One shaft swings the contacts of all three poles together. It turns 45°, a little over 46° at the peak, within about 30 ms, for at least 15,000 operations.

Measured from the middle of the shaft: bronze bearings with a 16 mm bore and 5 mm thickness have their inner faces at ±130; side plates with 20 mm holes lie outside them, from ±135 to ±138. Two frame plates at ±35 to ±39 support the shaft in slots that will be cut to suit. Six steel cranks, 4 thick and 30 long to their pins, are fixed to it 6.2 either side of 0 and ±85; their bores also suit the shaft. The drive acts at the middle pole.

Each outer pole pushes on its cranks with 1.1 kN and 14 N m when closed. Allow three times that in a short circuit. All three poles must close together, so keep the twist small. Yearly need: 3,000.

Twist decides the diameter, since the outer poles hang on 73 mm of shaft from the driven one. With 20 mm bar, 42 N m twists that length by 0.14°, or 0.07 mm at a crank of 30 mm. A 16 mm bar right through would twist 2.4 times as much.

Bending is harmless: 3.3 kN midway between frame plate and bearing, 95 mm apart, gives 79 N m and 100 MPa.

The cranks are best welded on, so I take S355, which welds without preheating at this size. Bright bar needs no turning over its length. Only the ends are turned, to 15.94 mm journals for the 16 mm bearings. The shoulders lie at ±129.7, which leaves 0.3 mm to each bearing and locates the shaft sideways without rings. The journals end at ±139, past the side plates. Zinc plating follows the welding, so the welds are covered too.

The model, in OpenSCAD:

```openscad
// Pole shaft.

$fn = 96;

SHEET = 3;
CASE_X = 135;
CHEEK_OUT = CASE_X + SHEET;
POLE_BEARING_T = 5;
SHAFT_D = 16;
POLE_SHAFT_D = 20;
FIT = 0.06;

shoulder = CASE_X - POLE_BEARING_T - 0.3;
end = CHEEK_OUT + 1;

// The profile holds the radius in x and the place along the shaft in y.
rotate([0, 90, 0])
    rotate_extrude()
        polygon([
            [0, -end],
            [(SHAFT_D - FIT) / 2, -end],
            [(SHAFT_D - FIT) / 2, -shoulder],
            [POLE_SHAFT_D / 2, -shoulder],
            [POLE_SHAFT_D / 2, shoulder],
            [(SHAFT_D - FIT) / 2, shoulder],
            [(SHAFT_D - FIT) / 2, end],
            [0, end]
        ]);
```
